Fine battery powder comes off vials as they slide from a feeder onto a belt. An upright duct beside the belt is to draw this dust away. All heights are from the duct's lower end.
- The feeder's chute, 50 x 50 mm outside, crosses the duct from face to face. It lies between 216.5 and 266.5 mm up, with its middle 67 mm to one side of the duct's centre line.
- The chute is open at the top. Vials with caps of 31 mm diameter slide through it upright and reach 288.5 mm up.
- Air must be able to enter round the chute.
- The lower end stands on a flat plastic foot.
- The extraction takes over at a height of 1,335 mm.
- There are 352 mm between the feeder and the machine plate, measured along the chute. The belt's end overhangs the plate by 32.5 mm, which leaves 319.5 mm for the duct.
- 20 a year.

The chute's opening sets the width. A round hole of 102 mm clears the chute's nearest corner by about 9 mm and leaves some 57 cm² for air on each face. Its middle lies 250.5 mm up, 9 mm above the chute's, so that the vials' caps clear its edge by about 10 mm. With its middle 67 mm off centre, its edge lies 118 mm out, so the duct must be at least 236 mm wide inside. Square duct of 245 mm with a 3 mm wall gives 239, and stands easily within the 319.5 mm.

A square section also offers flat faces for the chute to pass through; in a round pipe an opening so far off centre would become a long, slanted cut.

PVC is light, does not rust and bonds well to a plastic foot. But it does not conduct: dry powder rubbing along it charges it, and a spark can light fine powders that burn, such as silicon. So the duct is of bare aluminium, with a 3 mm wall, and is glued to the foot with epoxy. The plastic foot insulates it, so it needs its own lead to earth. For this a 6.6 mm hole lies 40 mm up in the side farthest from the chute, 60 mm beside the weld. Before the duct is glued down, an M6 screw is put through from inside, and a nut outside clamps the lead's lug, with a toothed washer against the aluminium. The lead is connected to earth, and checked with a meter, before the extraction runs. Square aluminium tube of this size is not stocked, so the duct is folded from soft 3 mm sheet, 1,335 mm long, as two U-shaped halves, which are welded together down the middle of the two faces that the chute doesn't cross. Only then are the chute's two holes milled, as the bend close by would pull them out of round: from outside, one in each face, both measured from the same end and side; a cutter that reached through all 245 mm would whip. The edge of each hole comes within 4.5 mm of the duct's side, so that strip has to be handled with care until the duct is fixed. The bends have an inside radius of 3 mm, as a sharper one could crack the sheet. They begin 6 mm from the duct's side, so each hole reaches 1.5 mm into one, which does no harm once the sheet is folded. The model below shows the welded halves as one piece.

The part in build123d (millimetres):

```python
"""Duct. It draws the dust off the third belt by the window that the chute comes through."""

from build123d import *

UP = (0, 0, 1)
STANDING = (Align.CENTER, Align.CENTER, Align.MIN)
PLATE_T = 12
BELT_T = 1.5
ROLLER_R = 15
ROLLER_Z = 201
BELT_TOP = ROLLER_Z + ROLLER_R + BELT_T
BELT_YS = (510, 805, 1555)
DUCT_W, DUCT_H, DUCT_AT = 245, 1335, (17, 1622)
CHUTE_Z, WINDOW_D = PLATE_T + BELT_TOP + 1, 102  # the floor of the feeder's chutes above the bench, which lies 10 below the duct's lower end; and the diameter of the holes for one
BEND_R = 3  # inside; the duct is folded from 3 mm aluminium sheet and left bare
EARTH_AT, EARTH_D = (-60, 40), 6.6  # hole for the M6 screw of the earth lead: beside the weld, and up


def outline(points, plane=Plane.XY, radius=0):
    with BuildSketch(plane) as sketch:
        with BuildLine():
            Polyline(*points, close=True)
        make_face()
        if radius:
            fillet(sketch.vertices(), radius)
    return sketch.sketch


def block(x, y, z, mode=Mode.ADD, radius=0):
    """A block between three pairs of limits; one number stands for a centred width."""
    (x0, x1), (y0, y1), (z0, z1) = (sorted(v) if isinstance(v, tuple) else (-v / 2, v / 2) for v in (x, y, z))
    extrude(outline([(x0, y0), (x1, y0), (x1, y1), (x0, y1)], Plane.XY.offset(z0), radius), z1 - z0, dir=UP, mode=mode)


def rod(radius, start, way, length, mode=Mode.ADD):
    with Locations(Plane(start, z_dir=way)):
        Cylinder(radius, length, align=STANDING, mode=mode)


WINDOW_AT = (BELT_YS[2] - DUCT_AT[1], CHUTE_Z + 20)

with BuildPart() as part:
    block(DUCT_W, DUCT_W, (0, DUCT_H), radius=BEND_R + 3)
    block(DUCT_W - 6, DUCT_W - 6, (0, DUCT_H), Mode.SUBTRACT, BEND_R)
    rod(WINDOW_D / 2, (-DUCT_W, *WINDOW_AT), (1, 0, 0), 2 * DUCT_W, Mode.SUBTRACT)
    rod(EARTH_D / 2, (EARTH_AT[0], 0, EARTH_AT[1]), (0, 1, 0), DUCT_W, Mode.SUBTRACT)  # only through the side farthest from the chute

result = part.part
```
